- Links the shoulder and elbow of a palletising robot; 1,000 a year.
- Datum: shoulder axis. x runs to the elbow axis at 1,350 mm, y to the robot's left.
- Shoulder reducer: 350 mm spigot, 414 mm flange seating at y = -95, thirty M12 on a 382 mm circle. Its gears need an oil room of 280 mm diameter to y = -162.
- Elbow reducer: 280 mm spigot, 340 mm flange seating at y = -190, twenty-four M10 on a 310 mm circle. Oil room 230 mm to y = -248.
- Balancer pin at x = 15, z = 226: 40 mm spigot 50 long, 84 mm flange at y = -203 with six M8 on a 64 mm circle. It pulls with 47 kN, 32 mm outside that face.
- Drive peaks: 14.7 kN m at the shoulder, 10.8 at the elbow.
- About 345 kg of forearm, wrist and load hangs near y = 0.
- A 10 mm dowel on each screw circle, on its +x side, clocks the reducer.
- The arm swings from 5 degrees above level in front to 50 behind upright, and parks at 45 behind. Past the front end, a lug on it strikes a 40 mm buffer on the column, 234 mm from the shoulder axis at y = -113.
- A 34 mm cable conduit must pass from end to end, protected.
- Two holders with M10 studs carry that conduit inside, and two more a 46 mm tool conduit along the right face. An earth lug is screwed on with an M8 in the shoulder window.
- Hose water and dust.

Both reducers seat from the left, so the beam has to run to the right of them, with its middle near y = -310. The 345 kg hanging near y = 0 then twists it with 345 x 9.81 x 0.31 = 1.05 kN m, on top of the bending. That calls for a closed section. I choose ductile iron for its stiffness, as a cored sand casting with milled seats.

The section is six facets with rounded creases. At x = 500 it is 286 mm deep and 192 wide, with walls of 15 to 16 mm, and it narrows toward the elbow where the moment is smaller. At each end it widens into a circle round the screw ring.

The hollow carries the conduit, which enters and leaves by a window at each end. The two gear rooms are separate cores behind 15 mm walls, 12 at the corner of the shoulder's spigot bore. Each room has two tapped ports for filling and venting. They open into the hollow, behind the windows, so only their plugs keep the oil from the cables: the plugs must seal, and the conduit be covered while oil is filled. The balancer pin gets its own 88 mm boss, merged into the shoulder.

A 12 mm hole drains the hollow when the arm is parked. Without it, hose water stands 41 mm deep there, up to the edge of the shoulder window. The hole runs from the lowest point, x = -62, y = -215, z = 107, out through the wall midway between -x and +z, which is straight down in that position.

The model, in build123d:

```python
"""Upper arm."""

import math
from functools import cache
from typing import NamedTuple
from build123d import *

UPPER_ARM = 1350
TO_LEFT, TO_RIGHT, DOWN = Rot(-90, 0, 0), Rot(90, 0, 0), Rot(180, 0, 0)  # each turns +z that way
STOCK = 4  # machining stock on the castings
PITCH = {3: 0.5, 4: 0.7, 5: 0.8, 6: 1, 8: 1.25, 10: 1.5, 12: 1.75, 16: 2, 20: 2.5, 24: 3}


def polar(radius, angle):
    return radius * math.cos(math.radians(angle)), radius * math.sin(math.radians(angle))


def ring(circle, count, start=0):
    return [polar(circle / 2, start + 360 * k / count) for k in range(count)]


class Motor(NamedTuple):
    """A housed servo motor with an IEC 60072 flange and a serrated shaft."""
    name: str
    rating: str
    kg: float
    stall: float  # N m, continuous
    peak: float
    frame: float
    length: float
    flange: float
    pilot: float
    circle: float
    screw: int
    shaft: float
    reach: float  # of the shaft, from the flange
    tie: int  # the thread in the shaft's end
    bearing: tuple
    seal: tuple  # runs on the pinion's sleeve
    plug: int  # the power socket's thread

    @property
    def holes(self):
        return ring(self.circle, 4, 45)


SHOULDER_MOTOR = Motor("Shoulder motor", "7 kW 19 A", 33, 36, 90, 192, 320, 16, 180, 215, 12, 38, 45, 8, (45, 85, 19), (55, 72, 8), 40)
ARM_MOTOR = Motor("Arm motor", "5.5 kW 15 A", 22, 27, 68, 155, 305, 14, 130, 165, 10, 32, 40, 8, (40, 80, 18), (45, 62, 8), 40)
WRIST_MOTOR = Motor("Wrist motor", "2.6 kW 8 A", 12, 12, 35, 122, 252, 12, 110, 130, 8, 24, 32, 6, (30, 62, 16), (35, 47, 7), 23)


class Reducer(NamedTuple):
    """z = 0 is the carrier's face, and the unit lies above it."""
    kg: float
    length: float
    case_d: float
    flange_d: float
    flange: tuple  # from, to
    case_screws: tuple  # thread, length, count, circle
    race_d: float  # the main bearings' outside
    section: float  # their width and height
    face_d: float  # the carrier's pilot
    bore: float
    carrier_screws: tuple  # thread, length, circle, angles in each quarter
    wall: float  # of the piece that the carrier is screwed to
    pins: int
    cranks: int
    cam_d: float
    gears: tuple  # module, teeth of the sun, teeth on a crankshaft, width
    chamber: tuple  # the oil room over the gears: diameter, top
    motor: Motor
    offset: tuple = None  # hollow units: module, teeth of the pinion, teeth of the centre wheel, from, to
    plate: tuple = (0, 0)  # width and thickness of the steel plates that spread the carrier's screws over aluminium
    tube_screws: tuple = None  # hollow units: thread, length and circle of the eight that hold the cable tube
    dowel_angle: float = 45

    @property
    def case_holes(self):
        return ring(self.case_screws[3], self.case_screws[2], 180 / self.case_screws[2])

    @property
    def carrier_holes(self):
        """None lies under a crankshaft."""
        holes = [polar(self.carrier_screws[2] / 2, a + 90 * k) for k in range(4) for a in self.carrier_screws[3]]
        return [hole for hole in holes if all(math.dist(hole, crank) > self.cam_d / 2 for crank in ring(self.crank_circle, self.cranks))]

    @property
    def dowel(self):
        return 10 if self.case_d > 250 else 5

    @property
    def case_dowel(self):
        return self.case_screws[3] / 2, 0

    @property
    def carrier_dowel(self):
        return polar(self.carrier_screws[2] / 2, self.dowel_angle)

    @property
    def tube_holes(self):
        return ring(self.tube_screws[2], 8)

    @property
    def crank_circle(self):
        return self.gears[0] * (self.gears[1] + self.gears[2])

    @property
    def pin_circle(self):
        return self.race_d - self.section

    @property
    def pin_d(self):
        return round(1.6 * self.pin_circle / self.pins)

    @property
    def throw(self):
        return round(0.3 * self.pin_circle / self.pins, 1)

    @property
    def discs(self):
        """From and to: the room between the main bearings."""
        return CASE_NOSE + self.section // 2 + 1 + self.section, self.length - 3 - self.section

    @property
    def gear_z(self):
        return self.length + 3

    @property
    def motor_offset(self):
        return self.offset[0] * (self.offset[1] + self.offset[2]) / 2

    @property
    def ratio(self):
        stages = self.pins * self.gears[2] / self.gears[1]
        return (stages + 1) * self.offset[2] / self.offset[1] if self.offset else stages


CASE_NOSE = 5
REDUCERS = {
    "A1": Reducer(108, 105, 430, 516, (25, 53), (12, 50, 24, 474), 404, 22, 380, 108, (16, 55, 326, (-33, -11, 11, 33)), 30,
                  48, 3, 48, (2.5, 57, 42, 16), (416, 163), ARM_MOTOR, (2.5, 24, 108, 136, 156), tube_screws=(6, 20, 124)),
    "A2": Reducer(76, 105, 350, 414, (25, 75), (12, 70, 30, 382), 326, 20, 306, 60, (16, 55, 250, (-24, -8, 8, 24)), 30,
                  64, 3, 50, (2, 18, 54, 18), (280, 142), SHOULDER_MOTOR),
    "A3": Reducer(41, 87, 280, 340, (22, 62), (10, 60, 24, 310), 260, 16, 244, 50, (12, 50, 204, (-21, -7, 7, 21)), 28,
                  56, 3, 40, (1.5, 18, 60, 14), (230, 120), ARM_MOTOR, plate=(26, 5)),
    "A5": Reducer(14, 63, 194, 226, (12, 38), (6, 40, 32, 210), 184, 11, 172, 39, (8, 40, 148, (-14, 0, 14)), 22,
                  32, 2, 28, (1.25, 18, 54, 11), (172, 90), WRIST_MOTOR, plate=(17, 4)),
    "A6": Reducer(15, 66, 200, 246, (18, 38), (8, 40, 16, 223), 188, 11, 176, 74, (10, 20, 138, (-30, 0, 30)), 8,
                  40, 2, 23, (1.25, 66, 34, 10), (182, 109), WRIST_MOTOR, (1.5, 40, 110, 89, 103), tube_screws=(4, 12, 86), dowel_angle=180),
}
A1, A2, A3, A5, A6 = REDUCERS.values()
A2_FACE = -20
A3_FACE = -128
A5_FACE = -42
A2_SEAT, A3_SEAT, A5_SEAT = (Pos(0, y, 0) * TO_RIGHT for y in (A2_FACE, A3_FACE, A5_FACE))
TO_A3 = Pos(UPPER_ARM, 0, 0)
UPPER_WALL, UPPER_SECTIONS = 15, 30
UPPER_ROWS = [  # x, y of the inner and of the outer ridge, half width, crease radius: it leaves one ring, bows out, and comes back to the other
    (205, -91, -205, -91, 205, 200), (205, -120, -198, -126, 201, 194), (208, -144, -152, -168, 184, 156), (216, -165, -126, -246, 168, 105),
    (230, -184, -92, -318, 162, 66), (256, -197, 20, -364, 160, 36), (300, -204, 185, -392, 157, 20), (380, -209, 350, -404, 151, 16),
    (500, -213, 500, -405, 143, 16), (680, -219, 680, -403, 132, 16), (860, -222, 860, -398, 123, 16), (1020, -225, 1030, -392, 117, 16),
    (1110, -225, 1200, -386, 115, 20), (1160, -220, 1370, -368, 122, 40), (1176, -212, 1465, -318, 140, 90), (1180, -201, 1512, -245, 163, 150),
    (1181, -186, 1519, -186, 169, 164)]
UPPER_CORE = [(20, -205, -350, 138), (130, -205, -369, 143), (300, -220, -384, 139), (500, -228, -389, 128), (860, -237, -382, 108), (1100, -240, -375, 100), (1290, -240, -364, 100)]  # x, inner, outer, half width
SHOULDER_ROOF, ELBOW_ROOF = A2.chamber[1] + UPPER_WALL - A2_FACE, A3.chamber[1] + UPPER_WALL - A3_FACE  # -y of the gear rooms' roofs
UPPER_DOMES = {45: [(144, 130), (152, 215), (138, 280), (112, 318), (64, 342)], 1340: [(128, ELBOW_ROOF), (118, 290), (93, 320), (52, 343)]}  # x: r, -y
CORE_HORNS = 100  # x at which the core ends bluntly on each side of the A2 gear room
UPPER_CROWN = (0.2, 0.3)  # slope of the inner and outer facets
SHOULDER_WINDOW, ELBOW_WINDOW, CORE_HOLE = [(-10, 0, 72), (90, 0, 88)], [(1290, 0, 58), (1360, 0, 58)], [(1095, 0, 21)]
UPPER_CLAMPS, UPPER_BOSSES = [(420, -410, 10), (1080, -392, -30)], [(570, -398, -45), (730, -396, -45)]
UPPER_EARTH = (40, 14, 40)  # a boss in the shoulder window: x, height, angle of the lug
UPPER_DRAIN = (-62, -215, 107)  # the hollow's lowest point when the arm is parked
INNER_CLAMPS, INNER_CLAMP_WALL = [(220, -366, 0), (1190, -360, 0)], 30  # they keep the harness off the windows' edges
FRONT_LUG_ANGLE = -135
FRONT_LUG, FRONT_LUG_Y = [(242, 0, 10), (180, 22, 32)], (96, 134)  # its striking flank lies flat on the buffer
BALANCER_Y = -235
ARM_PIN = (15, 226)
EYE_BEARING = (35, 72, 28)
PIN_SEAT, PIN_FLANGE, PIN_COLLAR = (40, 50), (84, 13), (44, 5)  # diameter, length
PIN_SCREWS = ring(64, 6)
PIN_BOSS_R = 44
PIN_FACE = BALANCER_Y + EYE_BEARING[2] / 2 + PIN_COLLAR[1] + PIN_FLANGE[1]


def outline(corners):
    """A face round circles (u, v, r), given anticlockwise: their arcs, joined by tangents."""
    if len(corners) == 1:
        return Face(Wire.make_circle(corners[0][2], Plane(corners[0][:2])))
    normals = [math.degrees(math.atan2(b[1] - a[1], b[0] - a[0]) - math.acos((a[2] - b[2]) / math.dist(a[:2], b[:2])))
               for a, b in zip(corners, [*corners[1:], corners[0]])]
    on = lambda corner, angle: Vector(corner[:2]) + Vector(polar(corner[2], angle))
    edges = []
    for k, corner in enumerate(corners):
        start, end = normals[k - 1], normals[k]
        edges.append(Edge.make_three_point_arc(on(corner, start), on(corner, start + (end - start) % 360 / 2), on(corner, end)))
        edges.append(Edge.make_line(on(corner, end), on(corners[(k + 1) % len(corners)], end)))
    return Face(Wire(edges))


def lofted(sections, ruled=False):
    """A solid through (plane, corners) sections."""
    return Solid.make_loft([(plane * outline(corners)).outer_wire() for plane, corners in sections], ruled)


def even(rows, count):
    """Rows at even steps, on curves that pass through the given ones and never overshoot them."""
    steps = [math.dist(a, b) for a, b in zip(rows, rows[1:])]
    rates = [[(v - u) / h for u, v in zip(a, b)] for a, b, h in zip(rows, rows[1:], steps)]
    slopes = [rates[0], *([2 * p * q / (p + q) if p * q > 0 else 0 for p, q in zip(a, b)] for a, b in zip(rates, rates[1:])), rates[-1]]
    out = []
    for i in range(count):
        s, k = i * sum(steps) / (count - 1), 0
        while k < len(steps) - 1 and s > steps[k]:
            s, k = s - steps[k], k + 1
        t, h = s / steps[k], steps[k]
        out.append([(1 + 2 * t) * (1 - t) ** 2 * a + t * (1 - t) ** 2 * h * p + t * t * (3 - 2 * t) * b + t * t * (t - 1) * h * q
                    for a, b, p, q in zip(rows[k], rows[k + 1], slopes[k], slopes[k + 1])])
    return out


def prism(corners, plane, start, end, draft=0):
    """The outline drawn out along the plane's normal; draft in degrees narrows it toward the end."""
    less = abs(end - start) * math.tan(math.radians(draft))
    if not draft:
        return Solid.extrude(plane.offset(start) * outline(corners), plane.z_dir * (end - start))
    return lofted([(plane.offset(start), corners), (plane.offset(end), [(u, v, r - less) for u, v, r in corners])], ruled=True)


def turned(profile, at=Location()):
    """The (r, z) profile revolved about z."""
    with BuildPart() as part:
        with BuildSketch(Plane.XZ):
            Polygon(*profile, align=None)
        revolve(axis=Axis.Z)
    return at * part.solid()


def solid_of(profile, at=Location()):
    return turned([(0, profile[0][1]), *profile, (0, profile[-1][1])], at)


def block(xs, ys, zs):
    return Solid.make_box(xs[1] - xs[0], ys[1] - ys[0], zs[1] - zs[0], Plane((xs[0], ys[0], zs[0])))


class Seat(NamedTuple):
    """A milled round face or bore. z of `at` points to the cutter; cored is the hole that is there before; a lead-in marks a fit."""
    at: Location
    d: float
    top: float
    floor: float
    cored: float = 0
    lead_in: float = 0

    def solids(self):
        r, c = self.d / 2, self.lead_in
        wall = [(r, self.top - c), (r + c, self.top)] if c else [(r, self.top)]
        return [turned([(0, self.floor), (r, self.floor), *wall, (0, self.top)], self.at)]


class Holes(NamedTuple):
    """Holes from z = 0 of `at` downward: "drill", "flat" (a counterbore), "tap" or "ream". above: how far rough metal may stand over them."""
    at: Location
    points: list
    d: float
    depth: float
    kind: str = "drill"
    fine: float = 0
    above: float = 0

    @property
    def pitch(self):
        return self.fine or PITCH[self.d]

    @property
    def drill(self):
        """The drill's diameter, and the depth of that diameter."""
        if self.kind == "tap":
            return round(self.d - self.pitch + 0.01, 1), self.depth + 3 * self.pitch
        return (self.d - 0.2, self.depth + 1) if self.kind == "ream" else (self.d, self.depth)

    def solids(self):
        d, depth = self.drill
        point = 0 if self.kind == "flat" else d / 2 * math.tan(math.radians(20))
        step = [(d / 2, -self.depth), (self.d / 2, -self.depth)] if d != self.d else []
        hole = turned([(0, -depth - point), (d / 2, -depth), *step, (self.d / 2, self.above), (0, self.above)])
        return [place * hole for place in self.places()]

    def places(self, z=0):
        return [self.at * Pos(x, y, z) for x, y in self.points]

    def threads(self):
        return [thread(False, self.d, 0, -self.depth, place, self.pitch) for place in self.places()] if self.kind == "tap" else []


CENTRE = [(0, 0)]


def thread(male, d, start, end, at=Location(), pitch=None):
    return {"male": male, "d": d, "pitch": pitch or PITCH[d], "from": point(at, 0, 0, start), "to": point(at, 0, 0, end)}


def point(frame, *xyz):
    return [round(v, 4) for v in (frame * Pos(*xyz)).position]


def machine(cuts):
    """Takes the cuts out of the part that is being built."""
    add([solid for cut in cuts for solid in cut.solids()], mode=Mode.SUBTRACT)


def pilot_bore(d):
    """For a standard spigot: the play outlasts the scatter of a milled bore."""
    return d + round(0.04 + d / 4000, 2)


def case_seat(unit, at):
    """Face, spigot bore, screw ring and dowel for a reducer's case."""
    face, (size, length, _, _) = at * Pos(0, 0, unit.flange[1]) * DOWN, unit.case_screws
    return [Seat(face, unit.flange_d + 10, STOCK + 1, 0, unit.case_d - 3 * STOCK),
            Seat(face, pilot_bore(unit.case_d), 0, unit.flange[1] - unit.length - 2, unit.chamber[0] - 4, 1),
            Holes(face, unit.case_holes, size, length - (unit.flange[1] - unit.flange[0]) + 3, "tap"),
            Holes(face, [unit.case_dowel], unit.dowel, unit.dowel + 1, "ream")]


def gear_room(unit, at):
    """The cored room for a reducer's spigot and gears, with stock on the bore."""
    bore, (d, top) = unit.case_d / 2 - STOCK, unit.chamber
    mouth, step = unit.flange[1] - STOCK - 2, unit.length - 1
    return turned([(0, mouth), (bore, mouth), (bore - 0.5, step), (d / 2 + 0.5, step), (d / 2, top - 5), (d / 2 - 1.5, top - 1.5), (d / 2 - 5, top), (0, top)], at)


def boss(at, d, deep):
    """A round pad with draft whose rough top stands over z = 0 by 1 mm less than the stock."""
    return turned([(0, -deep), (d / 2 + min(deep / 8, 3.4), -deep), (d / 2, STOCK - 1), (0, STOCK - 1)], at)


def stud_seat(at, d, size, depth):
    return [Seat(at, d + 6, STOCK, 0), Holes(at, CENTRE, size, depth, "tap")]


def pin_seat(at):
    """For a balancer pin: its spigot is pressed into an H7 bore, and its flange screwed to the face."""
    return [Seat(at, 2 * PIN_BOSS_R + 12, STOCK + 1, 0), Seat(at, PIN_SEAT[0], 0, -PIN_SEAT[1] - 1, 0, 1), Holes(at, PIN_SCREWS, 8, 18, "tap")]


def oil_port(at, depth, bore=9):
    """M16 x 1.5 for a magnetic plug, drilled on into the oil room."""
    return [Holes(at, CENTRE, 16, 12, "tap", 1.5, 6), Holes(at, CENTRE, bore, depth)]


UPPER_A3 = TO_A3 * A3_SEAT
ARM_PIN_AT = Pos(ARM_PIN[0], PIN_FACE, ARM_PIN[1]) * TO_RIGHT
UPPER_CLAMP_SEATS = [Pos(at) * TO_RIGHT * Rot(0, 0, swivel) for at, swivel in zip(UPPER_CLAMPS, (18, 0))]
INNER_CLAMP_SEATS = [Pos(at) * TO_LEFT for at in INNER_CLAMPS]
UPPER_STUDS = UPPER_CLAMP_SEATS + [Pos(at) * TO_RIGHT for at in UPPER_BOSSES]
UPPER_PORTS = [*(A2_SEAT * Pos(x, 0, A2.chamber[1] + UPPER_WALL) for x in (-50, 110)), *(UPPER_A3 * Pos(x, 0, A3.chamber[1] + UPPER_WALL) for x in (-85, 35))]
UPPER_EARTH_AT = A2_SEAT * Pos(UPPER_EARTH[0], 0, A2.chamber[1] + UPPER_WALL + UPPER_EARTH[1]) * Rot(0, 0, 180 + UPPER_EARTH[2])
UPPER_EARTH_THREAD = Holes(UPPER_EARTH_AT, CENTRE, 8, 16, "tap", above=1)
UPPER_DRAIN_AT = Pos(UPPER_DRAIN) * Rot(0, -45, 0)  # its +z points at the floor when the arm is parked
UPPER_CUTS = [
    *case_seat(A2, A2_SEAT), *case_seat(A3, UPPER_A3), *pin_seat(ARM_PIN_AT), UPPER_EARTH_THREAD,
    *(cut for at in UPPER_STUDS for cut in stud_seat(at, 30, 10, 16)),
    *(Holes(at * Pos(0, 0, -INNER_CLAMP_WALL) * DOWN, CENTRE, 10, INNER_CLAMP_WALL + 3, "tap", above=1) for at in INNER_CLAMP_SEATS),
    *(oil_port(at, 0)[0] for at in UPPER_PORTS),
    Holes(UPPER_DRAIN_AT, CENTRE, 12, 5, above=60)]  # from outside, through the whole wall


def facets(near, far, flank):
    inner, outer = UPPER_CROWN
    return [(near, 0), (near + inner * flank, -flank), (far - outer * flank, -flank), (far, 0), (far - outer * flank, flank), (near + inner * flank, flank)]


def upper_body(rows):
    """Six facets with rounded creases, which widen into a circle at each ring."""
    sections = []
    for x0, y0, x1, y1, half, r in rows:
        across = Vector(x1 - x0, y1 - y0, 0)
        sections.append((Plane((x0, y0, 0), across, across.cross(Vector(0, 0, 1))), [(u, v, r) for u, v in facets(r, across.length - r, half - r)]))
    return lofted(sections)


@cache
def upper_arm_skin():
    with BuildPart() as part:
        add(upper_body(even(UPPER_ROWS, UPPER_SECTIONS)))
        add(prism([(ARM_PIN[0], ARM_PIN[1], PIN_BOSS_R), (ARM_PIN[0], 120, 62)], Plane.XZ, 142, STOCK - PIN_FACE))
        add(prism(FRONT_LUG, Plane(TO_RIGHT * Rot(0, 0, FRONT_LUG_ANGLE)), *FRONT_LUG_Y))
        add([boss(at, 28, 32) for at in UPPER_STUDS])
    return part.solid()


@cache
def upper_arm_rooms():
    """Two gear rooms, walled off from the hollow that takes the harness."""
    with BuildPart() as hollow:
        for x, inner, outer, half in UPPER_CORE:
            with BuildSketch(Plane((x, 0, 0), (0, -1, 0), (-1, 0, 0))):
                Polygon(*facets(-inner, -outer, half), align=None)
        loft(ruled=True)
        add([solid_of(profile, Pos(x, 0, 0) * TO_RIGHT) for x, profile in UPPER_DOMES.items()])
        add(block((0, CORE_HORNS), (-SHOULDER_ROOF, 0), (-A2.case_d / 2, A2.case_d / 2)), mode=Mode.SUBTRACT)
        add([prism(window, Plane.XZ, 280, 440) for window in (SHOULDER_WINDOW, ELBOW_WINDOW)])
        add(prism(CORE_HOLE, Plane.XZ, 200, 290))
        add([solid_of([(19, -20), (14, 0)], at) for at in (*INNER_CLAMP_SEATS, UPPER_EARTH_AT)], mode=Mode.SUBTRACT)
        for unit, at in ((A2, A2_SEAT), (A3, UPPER_A3)):
            r, top = unit.chamber[0] / 2 + UPPER_WALL, unit.chamber[1] + UPPER_WALL
            add(turned([(0, 0), (unit.flange_d / 2, 0), (unit.flange_d / 2, unit.length + 10), (r + 6, unit.length + 16), (r - 4, top), (0, top)], at), mode=Mode.SUBTRACT)
    return [hollow.solid(), gear_room(A2, A2_SEAT), gear_room(A3, UPPER_A3)]


with BuildPart() as part:
    add(upper_arm_skin())
    add(upper_arm_rooms(), mode=Mode.SUBTRACT)
    machine(UPPER_CUTS)

result = part.part
```
